Close the rear of a stainless steam chamber of 247 mm bore and 2 mm wall, whose plain edge this end meets, against 3 bar and full vacuum, in steam at up to 134 °C. Six bosses of 22 mm diameter enter it parallel to the chamber axis, at these distances right of and above that axis, seen from the chamber's front, in mm: (0, 0), (0, 85), (−70, 48), (70, 48), (−35, −75) and (60, −55); inside, a wire rack with 4 kg of load comes to rest against it about 95 mm from the axis. From 90 mm below the axis downward a steam generator stands 53 mm behind that edge, and the end must stay in front of it with 10 mm of insulation on; 3,000 a year, in contact with steam and water.

A flat 2 mm disc would reach 0.75 × 0.3 × (123.5/2)² = 860 MPa, so the end is domed. It is drawn from a round blank of 2 mm 304, the chamber's own thickness, which makes an even butt weld.

The crown has an inside radius of 400 mm and sees 0.3 × 400 / (2 × 2) = 30 MPa. A knuckle of 25 mm leads into the wall. The usual shape factor, 1.75 for 400/25, would give it about 53 MPa, but holds only for crown radii up to the shell's diameter; a pressure test must prove this knuckle radius. At 12.5 times the thickness, that radius also draws easily. The dome is shallow: with its insulation it reaches 52 mm at 90 mm below the axis, just short of the generator.

A straight skirt of 12 mm keeps the weld off the knuckle. All six holes lie on the crown, which runs out to 105 mm from the axis; the farthest hole edge is at 96 mm. They are pierced after drawing, so that they stay round, at 22.2 mm.

The model, in OpenSCAD:

```openscad
// Dished end.

$fn = 180;

BORE_R = 123.5;
SHELL_T = 2;

// dished end
SKIRT = 12;
KNUCKLE = 25;
CROWN = 400;
CROWN_Z = SKIRT - sqrt(pow(CROWN - KNUCKLE, 2) - pow(BORE_R - KNUCKLE, 2));

SOCKET_D = 22;
SOCKET_L = 16;
END_PORTS = [
    [-70, 48],   // air
    [-35, -75],  // steam
    [0, 85],     // safety
    [70, 48],    // pressure
    [0, 0],      // probe
    [60, -55]    // interlock
];

ARC_STEPS = 16;

// A round along z.
module rod(d, start, end) {
    translate([0, 0, start])
        cylinder(d = d, h = end - start);
}

// Holes for the bosses, along z; a port's height above the axis runs along -y here.
module drill(ports, d, depth = 5) {
    for (p = ports)
        translate([p[0], -p[1],
                   CROWN_Z + sqrt(CROWN * CROWN - p[0] * p[0] - p[1] * p[1]) + SOCKET_L - 3])
            rod(d, -depth, depth);
}

// The inside of the dished end, or a line further out.
function end_line(out = 0) =
    let (blend = atan2(SKIRT - CROWN_Z, BORE_R - KNUCKLE))
    concat(
        [[BORE_R + out, 0]],
        [for (i = [0 : ARC_STEPS])
            let (a = blend * i / ARC_STEPS)
            [BORE_R - KNUCKLE + (KNUCKLE + out) * cos(a),
             SKIRT + (KNUCKLE + out) * sin(a)]],
        [for (i = [1 : ARC_STEPS])
            let (a = blend + (90 - blend) * i / ARC_STEPS)
            [(CROWN + out) * cos(a),
             CROWN_Z + (CROWN + out) * sin(a)]]
    );

// The section of the wall, t thick outside the inner line.
module strip(t) {
    inner = end_line();
    outer = end_line(t);
    polygon(concat(outer, [for (i = [len(inner) - 1 : -1 : 0]) inner[i]]));
}

pierced = true;

difference() {
    rotate_extrude()
        strip(SHELL_T);
    if (pierced)
        drill(END_PORTS, SOCKET_D + 0.2, SOCKET_L);
}
```
